We need 480 guard panels a year, twelve for each robot cell. Panels stand side by side every 800 mm and are 2,000 mm high. The columns that they join are 80 mm deep.

Datum: the panel's middle at floor level, on the outside face. Neighbours are bolted through the sides with M6, 40 mm in from the outside, at heights of 250 and 1,750.

People must see in. The pane is 700 x 1,180 x 5 mm, with its lower edge at 730 mm. It lies against the inside and needs at least 25 mm of lap. Its six fixing holes are at 335 mm left and right, at heights of 800, 1,320 and 1,840.

Two M12 floor anchors go 370 mm left and right of the middle, 40 mm in. A block 60 x 72 x 10 mm sits in each lower corner and passes a push on the guard to its anchor. Dusty hall; panels are taken down and put up again.

A flat 2 mm sheet this tall would flap, so all four edges are folded in by 80 mm. That matches the columns, stiffens the sheet, and gives flanges for both the joints and the anchors. DC01 folds well, and laser and press brake need no tool of their own even for 480 a year.

The window opening is 640 x 1,120 mm, from 760 to 1,880, so the pane laps it by 30 mm all round. Its corners have R30. Six Ø6.6 holes hold the pane.

The side flanges have Ø7 holes at 250 and 1,750. The bottom flange has Ø13.5 holes at ±370 for the anchors, and the corner blocks are welded in above them. Two more Ø13.5 holes lie in the top flange.

The flanges stop 7 mm short of the corners, so they can be folded without touching. Powder coating follows welding.

The part in CadQuery (millimetres):

```python
"""Guard panel."""

import cadquery as cq

METRIC = {3: (0.5, 3.4, 5.5, 2.5), 4: (0.7, 4.5, 7, 3), 5: (0.8, 5.5, 8.5, 4), 6: (1, 6.6, 10, 5), 8: (1.25, 9, 13, 6), 10: (1.5, 11, 16, 8), 12: (1.75, 13.5, 18, 10), 16: (2, 17.5, 24, 14)}
PANEL_W = 800
PANEL_D = 80
GUARD_H = 2000
SKIN = 2
BEND_R = 2
PANEL_HOLES = (-260, 260)  # in the top flange
PANEL_ANCHORS = (-370, 370)
JOINT_BOLTS = (250, 1750)  # heights
WINDOW_W = 640
WINDOW_LOW = 760
WINDOW_HIGH = 1880
WINDOW_SCREWS = [(x, z) for x in (-335, 335) for z in (800, 1320, 1840)]


def bent(width, length):
    """An upright length of folded sheet."""
    outside = (
        cq.Workplane("XY")
        .box(width, PANEL_D, length, centered=(True, False, True))
        .faces("<Y").edges("|Z").fillet(BEND_R + SKIN)
    )
    inside = (
        cq.Workplane("XY", origin=(0, SKIN, 0))
        .box(width - 2 * SKIN, PANEL_D, length + 2, centered=(True, False, True))
        .faces("<Y").edges("|Z").fillet(BEND_R)
    )
    return outside.cut(inside)


half, start, relief = PANEL_W / 2, SKIN + BEND_R, 7
middle = (0, 0, GUARD_H / 2)

sides = bent(PANEL_W, GUARD_H - 2 * relief).translate(middle)
ends = bent(GUARD_H, PANEL_W - 2 * relief).rotate((0, 0, 0), (0, 1, 0), 90).translate(middle)
window = (
    cq.Workplane("XY", origin=(0, SKIN / 2, (WINDOW_LOW + WINDOW_HIGH) / 2))
    .box(WINDOW_W, SKIN + 2, WINDOW_HIGH - WINDOW_LOW)
    .edges("|Y").fillet(30)
)

panel = (
    cq.Workplane("XY", origin=middle)
    .box(PANEL_W - 2 * start, SKIN, GUARD_H - 2 * start, centered=(True, False, True))
    .union(sides)
    .union(ends)
    .cut(window)
)
panel = (
    panel.copyWorkplane(cq.Workplane("XZ"))
    .pushPoints(WINDOW_SCREWS)
    .circle(METRIC[6][1] / 2)
    .cutBlind(-SKIN)
)
panel = (
    panel.copyWorkplane(cq.Workplane("XY", origin=(0, 0, GUARD_H)))
    .pushPoints([(x, PANEL_D / 2) for x in PANEL_HOLES])
    .circle(METRIC[12][1] / 2)
    .cutBlind(-SKIN)
)
panel = (
    panel.copyWorkplane(cq.Workplane("XY"))
    .pushPoints([(x, PANEL_D / 2) for x in PANEL_ANCHORS])
    .circle(METRIC[12][1] / 2)
    .cutBlind(SKIN)
)
panel = (
    panel.copyWorkplane(cq.Workplane("YZ", origin=(half, 0, 0)))
    .pushPoints([(PANEL_D / 2, z) for z in JOINT_BOLTS])
    .circle(7 / 2)
    .cutBlind(-PANEL_W)
)

result = panel
```
